The sheet covers at the ends of an ion pump, about 1.3 kg each, are held underneath by two M4 x 8 hexagon screws, and each screw needs a fixing point on the underside of a vacuum pocket whose 304L wall is only 2.5 mm thick and mustn't be pierced. The points lie 104 mm either side of the pump's centreline and 85 mm out from the end wall, where the gap between the pocket and the inside of the cover is 9.2 mm; the cover is 1.2 mm thick with a 5.5 mm hole, under a washer 9 mm across and 0.8 mm thick. With the covers off, the pump is baked at 400 °C, and 800 fixing points are needed a year.

A thread can't go into a 2.5 mm vacuum wall, so it gets a post of its own, welded to the pocket. It is turned from 10 mm bar in 304L like the wall, and stays on through the bake.

The height is the full 9.2 mm gap, so the screw clamps the cover against a solid face and can't bend it. A 0.5 mm chamfer at the top leaves a face 9 mm across, as wide as the washer on the other side of the sheet. The foot stays square for the weld.

The screw reaches 8 - 0.8 - 1.2 = 6 mm into the post. The thread is 7.5 mm deep, so the screw can't bottom before it clamps. The 3.3 mm core hole runs right through the post. Tapping waits until the post is welded on, so that heat and spatter can't spoil the thread. By then the pocket's wall shuts the hole, which leaves 9.2 - 7.5 = 1.7 mm for the tap's lead. That takes a bottoming tap, whose lead of at most 2 threads is 2 x 0.7 = 1.4 mm; a longer one can run into the vacuum wall.

CAD program (CadQuery, mm):

```python
"""Cover post, drawn standing with its foot on z = 0; on the pump it hangs from the pocket, tapped face down."""

import cadquery as cq

BOX_H = 207.8
M3 = 3
M4 = 4
M5 = 5
M8 = 8
CORE = {M3: 2.5, M4: 3.3, M5: 4.2, M8: 6.8}
EDGE = 0.5
POCKET_H = 187
COVER_T = 1.2
POST_D = 10
POST_TAP = 7.5
COVER_POST_H = (BOX_H - POCKET_H) / 2 - COVER_T

d = POST_D
height = COVER_POST_H
thread = M4
tap_depth = POST_TAP

result = (
    cq.Workplane("XY")
    .circle(d / 2)
    .extrude(height)
    .faces(">Z")
    .edges()
    .chamfer(EDGE)
    .faces(">Z")
    .workplane()
    .cboreHole(CORE[thread], thread, tap_depth)
)
```
